Fibre ends are ruined by dust, so every module ships with its two ports closed. Design the closure, one per module, 100,000 a year. It goes in and out by hand, many times, and must stay put when the module is shaken or turned over.

Measure from the module's front face. The ports are square, 4.79 mm across at the mouth, narrowing by 0.6° a side going in, with centres 6.25 mm apart. They are clear to 11 mm deep. In the middle of each stands a tube of 2.9 mm diameter that holds the fibre; its end lies 8.5 mm behind the face, and nothing may press on that end. The face around the ports is 13.8 mm wide. The pull tab's cheeks stand on either side of it, 14.2 mm apart, and reach 4.7 mm beyond it. Latch openings 4.5 mm wide replace the ports' roofs to 7 mm deep, and a groove 2.7 mm wide runs on above the ports to their back. These stay open, so a cover on the face alone won't seal.

Dust can enter from above as well as from the front, so the closure has to fill the ports. It is one piece of moulded black silicone, soft enough to wedge without scratching plating.

Each stem is 5 mm square at its root and tapers by 1.5° a side to about 4.5 mm at its tip, 10 mm in. It enters freely, then wedges between the port's side walls over roughly the outer 6.7 mm, with 0.2 mm of interference at the mouth. That grip holds the cap.

A 3 mm bore, 8.8 mm deep from each stem's tip, passes over the 2.9 mm tube by 1.5 mm. It shields the fibre from dust that comes over the stem through the latch groove, but the gap of 0.05 mm round the tube is no seal against the finest. The bore's floor stays 7.3 mm away from the tube's end.

The head is 12.4 x 5.4 x 3 mm, within the face's width and 0.9 mm clear of each cheek. Two fingertips hold it above and below, reaching in between the cheeks. It is hollowed from the front to walls of about 1.2 mm.

CAD program (OpenSCAD, mm):

```openscad
// Dust cap.

$fn = 96;

DRAFT = 2;
CORNER_R = 0.5;
PORT_PITCH = 6.25;
PORT_YS = [-PORT_PITCH / 2, PORT_PITCH / 2];  // transmit, receive
CAP_W = 12.4;
CAP_H = 5.4;
CAP_L = 3;
CAP_WALL = 1.2;
STEM = 5;
STEM_L = 10;
STEM_TAPER = 1.5;
STEM_BORE = 3;
ROOM_R = 0.8;
eps = 0.01;

// A rounded rectangle on z0, extruded to z1, narrowing by its draft.
// over carries the same slope on past z0.
module block(height, width, z0, z1, r, slope, over = 0) {
    length = abs(z1 - z0);
    down = z1 < z0;
    hull()
        for (x = [-1, 1], y = [-1, 1])
            translate([x * (height / 2 - r), y * (width / 2 - r), z0 + (down ? over : -over)])
                rotate([down ? 180 : 0, 0, 0])
                    cylinder(
                        h = length + over,
                        r1 = r + over * tan(slope),
                        r2 = r - length * tan(slope)
                    );
}

module cap() {
    difference() {
        block(CAP_H, CAP_W, 0, CAP_L, ROOM_R, DRAFT);
        block(CAP_H - 2 * CAP_WALL, CAP_W - 2 * CAP_WALL, CAP_L, CAP_WALL, CORNER_R, DRAFT, over = eps);
    }
}

module stem() {
    difference() {
        block(STEM, STEM, 0, -STEM_L, ROOM_R, STEM_TAPER, over = eps);
        translate([0, 0, -STEM_L - eps])
            cylinder(h = STEM_L - CAP_WALL + eps, d = STEM_BORE);
    }
}

union() {
    cap();
    for (y = PORT_YS)
        translate([0, y, 0])
            stem();
}
```
